Needed: 180 hollow push rods a year for electric cylinders, each moving in and out 300 mm.

- Datum is the lower end, which screws 35 mm deep into a piston tapped M60 x 2.
- At 522 mm the collar of a swivel, 76 mm across, seats on the end face. Its M56 x 2 stem reaches 32 mm into the rod.
- The cylinder's screw runs up inside. A 49.5 mm plastic guide on its tip slides in the rod.
- Outside, the rod slides in a dry PTFE-lined bush of 63 mm bore and through a rubber wiper.
- Peak force is 36 kN, push or pull. The complete leg is up to 1,301 mm long between its joints.
- Indoors, with some dust.

The bore and the outside are both set by what slides on them, so I start from C45 tube, 63.5 mm outside and 50 inside. The ends are turned and threaded. The outside is ground to 62.9 mm and hard-chromed 20 µm thick, which gives the bush and wiper a hard, smooth track with a little play.

The thinnest section is the lower thread's relief, 57 mm outside and 50 inside: 36,000 / 588 = 61 MPa. Buckling isn't close either. Taken as a pinned strut of 1,301 mm, the tube has an Euler load of about 565 kN.

The upper socket is 38 mm deep, so the stem never bottoms and the collar seats on the end face. Both threads have a 4 mm relief for the tool to run out. The lower thread with its relief is 37 mm long, 2 more than the piston takes, so the full diameter stays clear of the piston.

The part in CadQuery (millimetres):

```python
"""Rod."""

import cadquery as cq

ROD_BORE = 50
ROD_L = 522
ROD_GROUND_D = 62.9  # before its chrome
ROD_THREAD_D = 60
ROD_THREAD_L = 37
RELIEF_W = 4
STEM_D = 56
ROD_SOCKET = 38
LEAD_IN = 0.5

INNER_RELIEF, OUTER_RELIEF = 0.5, 3  # a thread's relief, over or under its major diameter

rod = (
    cq.Workplane("XY")
    .circle(ROD_THREAD_D / 2)
    .extrude(ROD_THREAD_L - RELIEF_W)
    .faces("<Z")
    .edges()
    .chamfer(OUTER_RELIEF / 2)
    .faces(">Z")
    .workplane()
    .circle((ROD_THREAD_D - OUTER_RELIEF) / 2)
    .extrude(RELIEF_W)
    .faces(">Z")
    .workplane()
    .circle(ROD_GROUND_D / 2)
    .extrude(ROD_L - ROD_THREAD_L)
    .faces(">Z")
    .workplane()
    .hole(ROD_BORE)
    .faces(">Z")
    .workplane()
    .hole(STEM_D, ROD_SOCKET)
)

socket_relief = (
    cq.Workplane("XY", origin=(0, 0, ROD_L - ROD_SOCKET))
    .circle((STEM_D + INNER_RELIEF) / 2)
    .extrude(RELIEF_W)
)
rod = rod.cut(socket_relief)

rod = rod.faces(">Z").edges().chamfer(LEAD_IN)
rod = rod.faces("<Z").edges(cq.selectors.RadiusNthSelector(0)).chamfer(LEAD_IN)

result = rod
```
